Two motors inside a welding robot's forearm have to be shielded from spatter, dust and knocks to IP54, yet reached on site through one long opening. On the opening's flat face, with zero at the middle of its rear edge, eight M4 threads lie 13, 122, 236 and 348 mm along, at 64, 70, 69 and 64 mm to either side, and the forearm's end wall stands 365 mm along, leaning 7° from square to the face. The motors reach 61 mm to either side and rise 51 mm above the face at 109 mm along, falling to 32 mm at 263 mm; their bracket goes on to 273 mm, 60.5 mm to either side and up to 30 mm above the face, and two M6 screw heads stand 6 mm out of the end wall, reaching 56 mm to either side; the cover carries no working load, and 1,000 are needed a year.

The cover is a long shallow shell with a flat sealing face, and it has to survive knocks. Sand-cast A356 gives the curved outside, and 1,000 a year does not call for a pressure die. It is cast seam up under one core and stays untreated, as it carries no load.

The broad side is only about 4 mm thick. The upper and lower walls are 10 to 13 mm, because the screws stand in them. Beside the motors' bracket they are 9 to 10 mm at the seam, but thin to about 4 mm at 280 mm along and 33 mm up, where the room's corner comes close to the curved outside. Each M4 head sits at the bottom of a milled well with 4 mm of metal under it, so short screws hold close to the seam. Six heads lie deep; the rear two stand 2 mm proud of the 6 mm flange at the foot of the rear slope.

The seam is milled flat for liquid sealant. The front end is milled to the wall's 7° lean, 0.5 mm short of it, so the cover lifts off freely. The shell is open at this end, so the sealant has to fill that gap too. The rear end slopes down to the seam.

A sand core may lie 1 mm off, and the room is shaped for that. With plain sides it would leave as little as 1.2 mm of metal between the six deep wells and the motors, and only 0.4 mm between the cast inside and the bracket's corners: a well could break through, or the cover could ride on the bracket. So a pad 16 mm long stands behind each deep well. It leaves 2.4 mm of metal and clears the motors by 1.3 mm; at 236 mm along, well and motor are 4 mm apart, and the core's draft takes the other 0.3 mm. From 250 to 280 mm along, and up to 33 mm above the face, the room is wider on each side, by 1 to 2 mm at the seam and 2 to 4.5 mm at the top, which clears the bracket by at least 1.5 mm. With the core 1 mm off, 1.4 mm of metal is left at the wells, and gaps of 0.3 mm to the motors and 0.5 mm to the bracket.

CAD program (build123d, mm):

```python
"""Forearm cover."""

from functools import cache
from math import acos, atan2, cos, hypot, radians, sin, tan
from typing import NamedTuple
from build123d import *

STOCK = 3
DRAFT = 1.5
PITCH = {3: 0.5, 4: 0.7, 5: 0.8, 6: 1, 8: 1.25, 10: 1.5, 12: 1.75, 16: 2}
CLEARANCE = {3: 3.4, 4: 4.5, 5: 5.5, 6: 6.6, 8: 9, 10: 11, 12: 13.5, 16: 18}
COUNTERBORE = {3: 6.5, 4: 8, 5: 10, 6: 11, 8: 15, 10: 18, 12: 20, 16: 34}
FOREARM_REAR = 288
FOREARM_WALL_X = 650
FOREARM_SIDE = 124
SEAM_Y = 38
SEAM_ANGLE = 7
FOREARM_ROWS = ((283, 70, 19, 51, 52, 18, 71, 22, 0.46), (330, 67, 22, 43, 56, 6, 74, 25, 0.36), (400, 63, 25, 32, 61, -10, 77, 31, 0.24),
                (515, 57, 23, 27, 56, -20, 76, 42, 0.24), (600, 53, 21, 24, 51, -28, 73, 49, 0.24), (673, 50, 20, 21, 46, -36, 69, 53, 0.24))
COVER_RAMP = ((270, -42), (314, -47.5, 12), (330, -72, 30), (338, -96, 30), (362, -130), (270, -130))


def polar(r, angle):
    return r * cos(radians(angle)), r * sin(radians(angle))


def belt(circles, less=0):
    """The face inside a belt laid anticlockwise round circles (u, v, r); a negative radius is a hollow corner."""
    circles = [(Vector(u, v), r - less) for u, v, r in circles]
    legs, edges = [], []
    for (a, ra), (b, rb) in zip(circles, circles[1:] + circles[:1]):
        turn = atan2((b - a).Y, (b - a).X) - acos((ra - rb) / (b - a).length)
        out = Vector(cos(turn), sin(turn))
        legs.append((a + out * ra, b + out * rb))
    for (a, b), (c, _) in zip(legs, legs[1:] + legs[:1]):
        edges.append(Edge.make_line(a, b))
        if (c - b).length > 1e-6:
            edges.append(Edge.make_tangent_arc(b, b - a, c))
    return Face(Wire(edges))


def rounded(corners, radius=0):
    """A polygon of corners (u, v) or (u, v, radius)."""
    corners = [(Vector(*c[:2]), c[2] if len(c) > 2 else radius) for c in corners]
    if sum(a.cross(b).Z for (a, _), (b, _) in zip(corners, corners[1:] + corners[:1])) < 0:
        corners.reverse()
    circles = []
    for (a, _), (b, r), (c, _) in zip(corners[-1:] + corners, corners, corners[1:] + corners[:1]):
        back, on = (a - b).normalized(), (c - b).normalized()
        sine = on.cross(back).Z
        centre = b + (back + on) * (r / abs(sine)) if r else b
        circles.append((centre.X, centre.Y, r if sine > 0 else -r))
    return belt(circles)


def oblong(u0, u1, v0, v1, radius=0):
    return rounded([(u0, v0), (u1, v0), (u1, v1), (u0, v1)], radius)


def top(z, x=0, y=0):
    return Plane((x, y, z), (1, 0, 0), (0, 0, 1))


def under(z, x=0, y=0):
    return Plane((x, y, z), (1, 0, 0), (0, 0, -1))


def front(x, y=0, z=0):
    return Plane((x, y, z), (0, 1, 0), (1, 0, 0))


def beside(plane, u=0, v=0, w=0):
    return Plane(plane.from_local_coords((u, v, w)), plane.x_dir, plane.z_dir)


def flipped(plane):
    return Plane(plane.origin, plane.x_dir, -plane.z_dir)


def pad(plane, sketch, height, draft=0, mode=Mode.ADD):
    """Extrudes a sketch from a plane; a negative height goes behind the plane."""
    prism = extrude(sketch if sketch.normal_at().Z > 0 else -sketch, abs(height), taper=draft, mode=Mode.PRIVATE).solid()
    prism = plane * (prism if height > 0 else prism.mirror(Plane.XY))
    return prism if mode == Mode.PRIVATE else add(prism, mode=mode)


def half_section(points):
    """Corners (diameter, z) or (diameter, z, chamfer) of a turned section, as (radius, z) with the chamfers cut."""
    corners = [(Vector(p[0] / 2, p[1]), p[2] if len(p) > 2 else 0) for p in points]
    out = []
    for (a, _), (b, size), (c, _) in zip(corners[-1:] + corners, corners, corners[1:] + corners[:1]):
        out += [b + (a - b).normalized() * size, b + (c - b).normalized() * size] if size else [b]
    return [(p.X, p.Y) for p in out]


def turned(points, plane=Plane.XY, mode=Mode.ADD):
    """Revolves a turned section about the plane's normal."""
    section = Face(Wire.make_polygon([plane.from_local_coords((r, 0, z)) for r, z in half_section(points)]))
    return revolve(section, Axis(plane.origin, plane.z_dir), mode=mode)


def blended(points, roundness):
    """The edges of an open polygon whose corners are blended over a share of their sides."""
    points, edges = [Vector(p) for p in points], []
    last = points[0]
    for a, b, c in zip(points, points[1:], points[2:]):
        start, end = b + (a - b) * roundness, b + (c - b) * roundness
        edges += [Edge.make_line(last, start), Edge.make_bezier(start, b, end)]
        last = end
    return [*edges, Edge.make_line(last, points[-1])]


def faired(rows, count):
    """Rows at even steps, on curves that pass through the given rows and never overshoot them."""
    steps = [hypot(b[0] - a[0], max(abs(v - u) for u, v in zip(a[1:], b[1:]))) for a, b in zip(rows, rows[1:])]
    rates = [[(v - u) / h for u, v in zip(a, b)] for a, b, h in zip(rows, rows[1:], steps)]
    slopes = [rates[0], *([2 * p * q / (p + q) if p * q > 0 else 0 for p, q in zip(a, b)] for a, b in zip(rates, rates[1:])), rates[-1]]
    out = []
    for i in range(count):
        s, k = i * sum(steps) / (count - 1), 0
        while k < len(steps) - 1 and s > steps[k]:
            s, k = s - steps[k], k + 1
        t, h = s / steps[k], steps[k]
        out.append([(1 + 2 * t) * (1 - t) ** 2 * a + t * (1 - t) ** 2 * h * p + t * t * (3 - 2 * t) * b + t * t * (t - 1) * h * q
                    for a, b, p, q in zip(rows[k], rows[k + 1], slopes[k], slopes[k + 1])])
    return out


class Bore(NamedTuple):
    """A round seat with a flat floor, sunk from its mouth; a fit is H7"""
    mouth: Plane
    d: float
    depth: float
    lead: float = 0
    fit: bool = False

    def tool(self):
        mouth = [(self.d, -self.lead), (self.d + 2 * self.lead, 0)] if self.lead else [(self.d, 0)]
        return turned([(0, -self.depth), (self.d, -self.depth), *mouth, (0, 0)], self.mouth, Mode.PRIVATE)


class Drilling(NamedTuple):
    """A drilled hole; with a thread of that size over a length, or reamed."""
    mouth: Plane
    d: float
    depth: float
    thread: int = 0
    length: float = 0
    reamed: bool = False

    def tool(self):
        mouth = [(self.d, -self.length), (self.thread, -self.length), (self.thread, 0)] if self.thread else [(self.d, 0)]
        return turned([(0, -self.depth - self.d / 2 * tan(radians(20))), (self.d, -self.depth), *mouth, (0, 0)], self.mouth, Mode.PRIVATE)


class Pocket(NamedTuple):
    """All that stands on a floor inside an outline, up to a height; an open one is a faced surface."""
    floor: Plane
    outline: Face
    height: float
    faced: bool = False

    def tool(self):
        return pad(self.floor, self.outline, self.height, mode=Mode.PRIVATE)


def facing(floor, outline, height=2 * STOCK):
    return Pocket(floor, outline, height, True)


def tapped(mouth, size, length):
    return Drilling(mouth, round(size - PITCH[size] + 0.01, 1), length + 2 * PITCH[size], size, length)


def machine(cuts):
    """Takes the milled features away one by one, and then all the holes."""
    for cut in cuts:
        if not isinstance(cut, Drilling):
            add(cut.tool(), mode=Mode.SUBTRACT, clean=False)
    if holes := [cut.tool() for cut in cuts if isinstance(cut, Drilling)]:
        add(holes, mode=Mode.SUBTRACT, clean=False)


def cored(pattern, core):
    with BuildPart() as casting:
        add(pattern)
        add(core, mode=Mode.SUBTRACT)
    return casting.part


class Screws(NamedTuple):
    """A pattern of like screws: their heads bear on a plane, and their threads begin a grip below it."""
    size: int
    length: int
    heads: Plane
    spots: list
    grip: float

    def planes(self, down=0):
        return [beside(self.heads, u, v, -down) for u, v in self.spots]

    def holes(self, start=0, end=None, back=False):
        """Clearance holes, drilled from the heads' side or back from the far side."""
        end = end or self.grip
        mouths = map(flipped, self.planes(end)) if back else self.planes(start)
        return [Drilling(p, CLEARANCE[self.size], end - start + 0.5) for p in mouths]

    def counterbores(self, depth, d=None):
        return [Bore(p, d or COUNTERBORE[self.size], depth) for p in self.planes(-depth)]

    def threads(self, through=0):
        return [tapped(p, self.size, (through or self.length - self.grip) + 2 * PITCH[self.size]) for p in self.planes(self.grip)]


SEAM = Plane((FOREARM_REAR, -SEAM_Y, 0), (*polar(1, -SEAM_ANGLE), 0), (*polar(1, -90 - SEAM_ANGLE), 0))
COVER_SCREWS = Screws(4, 12, SEAM.offset(4), [(u, side * v) for u, v in ((13, 64), (122, 70), (236, 69), (348, 64)) for side in (1, -1)], 4)


def seam_y(x):
    return -SEAM_Y - (x - FOREARM_REAR) * tan(radians(SEAM_ANGLE))


def forearm_section(row, wall=0):
    x, side, flat, shoulder_y, shoulder_z, top_y, high, cover_flat, roundness = row
    if wall:  # thicker along the seam, for the cover's screws
        half = [(side - wall, 0), (side - wall - 1.5, flat - 2), (shoulder_y - 4, shoulder_z - wall), (top_y + 4, high - 13.5), (seam_y(x) + 12, high - 12), (-103, high - 13),
                (5 - FOREARM_SIDE, cover_flat - 3), (4 - FOREARM_SIDE, 0)]
    else:
        half = [(side, 0), (side - 1.5, flat), (shoulder_y, shoulder_z), (top_y, high - 2), (seam_y(x) + 12, high), (-104, high - 3), (1 - FOREARM_SIDE, cover_flat), (-FOREARM_SIDE - 0.5, 0)]
    return Face(Wire(blended([(x, y, z) for y, z in half], roundness) + blended([(x, y, -z) for y, z in half[::-1]], roundness)))


@cache
def forearm_skin(wall=0):
    """The outside of forearm and cover together; with a wall, the room in them."""
    with BuildPart() as skin:
        loft([forearm_section(row, wall) for row in faired(FOREARM_ROWS, 12)])
    return skin.part


def beyond_the_seam(skin, ramp, end):
    """The cover's share of a skin, in the frame of the seam."""
    with BuildPart() as shell:
        add(skin)
        pad(top(-90), rounded(ramp), 180, mode=Mode.SUBTRACT)
    with BuildPart() as cover:
        add(SEAM.to_local_coords(shell.part))
        pad(top(-2), oblong(1, end, -95, 95), 95, DRAFT, Mode.INTERSECT)
    return cover.part


@cache
def forearm_cover_pattern():
    return beyond_the_seam(forearm_skin(), COVER_RAMP, 373)


@cache
def forearm_cover_room():
    with BuildPart() as room:
        add(beyond_the_seam(forearm_skin(6), [(270, -20), (322, -20), (325, -52), (335, -71, 30), (343, -94, 30), (369, -130), (270, -130)], 386))
        pad(top(-3), oblong(250, 280, -64.5, 64.5), 36, DRAFT)  # clears the motors' bracket
        for u, v in COVER_SCREWS.spots[2::2]:  # a pad behind each deep well, drafted toward the seam
            for side in (1, -1):
                pad(top(60), oblong(u - 9, u + 9, side * (v - 7.4), side * (v + 10)), -63, 1, Mode.SUBTRACT)
    return room.part


@cache
def forearm_cover_casting():
    return cored(forearm_cover_pattern(), forearm_cover_room())


def forearm_cover_cuts():
    screws = COVER_SCREWS._replace(heads=top(COVER_SCREWS.grip))
    end = Plane(SEAM.location.inverse() * front(FOREARM_WALL_X - 0.5).location)
    return [facing(under(0), oblong(-2, 376, -80, 80)), *screws.holes(back=True),
            *(Pocket(p, oblong(-5.5, 5.5, *sorted((-4 * v / abs(v), 16 * v / abs(v))), 5.2), 58) for p, (_, v) in zip(screws.planes(), screws.spots)),
            facing(end, oblong(-128, -76, -74, 74), 12)]


def point(frame, x=0, y=0, z=0):
    return [round(v, 3) for v in (frame * Pos(x, y, z)).position]


def through(frame, bore, *levels):
    return [point(frame, *bore[:2], z) for z in levels]


with BuildPart() as cover:
    add(forearm_cover_casting())
    machine(forearm_cover_cuts())

result = cover.part
```
